A motor's power receptacle has a 44.5 mm square flange with four M3 holes on a 34.9 mm square, and stands over a flat pad on the cast rear frame, concentric with the pad's 34 mm lead hole and blind tapped holes on the same square. Its 33 mm body and contacts reach 13 mm behind the flange, yet no more than 2 mm may enter the frame, where the leads lie, so this part has to carry it at the right height. Both joints must keep coolant spray out (IP65) and carry earth current from the receptacle's shell to the frame at up to 95 °C, and the part takes the push and twist of a screwed plug; 3,000 a year.

Height comes first: at 12 mm, only 1 mm of the contacts enters the frame.

The outline repeats the receptacle's 44.5 mm flange. The middle hole tapers from 34.2 mm at the pad to 33.6 at the top, which still passes the 33 mm body. The screw holes taper as well, so the die leaves every hole finished, and the same four long screws clamp receptacle and base to the frame.

Each face has a groove for a 37 × 1.5 mm O-ring, 1.2 mm deep, which squeezes the ring by a fifth. The ring lies between the lead hole and the screws, so the screw holes stay outside the seal.

Rubber alone would insulate the joint. The faces therefore meet metal to metal and stay bare, while the sides are painted. A380 cast under pressure gives all this without machining.

CAD program (CadQuery, mm):

```python
"""Connector base. Both faces are bare and bear metal to metal, which earths base and receptacle; an O-ring seals each."""

import cadquery as cq

CORE_DRAFT = 1.5
LEAD_HOLE_D = 34
M3_CLEAR = 3.4
GROOVE_W = 2.3
GROOVE_DEPTH = 1.2
POWER_RING = 37
POWER = dict(flange=44.5, holes=34.9)  # MS3452W24-10P
BASE_H, BASE_CORNER_R = 12, 4.5


def square(side):
    return [(x * side / 2, y * side / 2) for x, y in ((1, 1), (-1, 1), (-1, -1), (1, -1))]


def pins(places, d, depth, draft=CORE_DRAFT):
    """Tapered pins or bosses that rise from each place along its z."""
    return cq.Workplane("XY").pushPoints(places).circle(d / 2).extrude(depth, taper=draft)


def ring_groove(ring_d):
    """For an O-ring of that bore, sunk from z = 0."""
    r = ring_d / 2 - 0.1
    return (
        cq.Workplane("XZ")
        .polyline([(r, 0), (r + GROOVE_W, 0), (r + GROOVE_W - 0.15, -GROOVE_DEPTH), (r + 0.15, -GROOVE_DEPTH)])
        .close()
        .revolve(360, (0, 0, 0), (0, 1, 0))
    )


outline = cq.Sketch().rect(POWER["flange"], POWER["flange"]).vertices().fillet(BASE_CORNER_R).reset()

base = (
    cq.Workplane("XY")
    .placeSketch(outline)
    .extrude(BASE_H, taper=CORE_DRAFT)
    .cut(pins([(0, 0)], LEAD_HOLE_D + 0.2, BASE_H))
    .cut(pins(square(POWER["holes"]), M3_CLEAR + 0.7, BASE_H))
    .cut(ring_groove(POWER_RING).rotate((0, 0, 0), (1, 0, 0), 180))
    .cut(ring_groove(POWER_RING).translate((0, 0, BASE_H)))
)

result = base
```
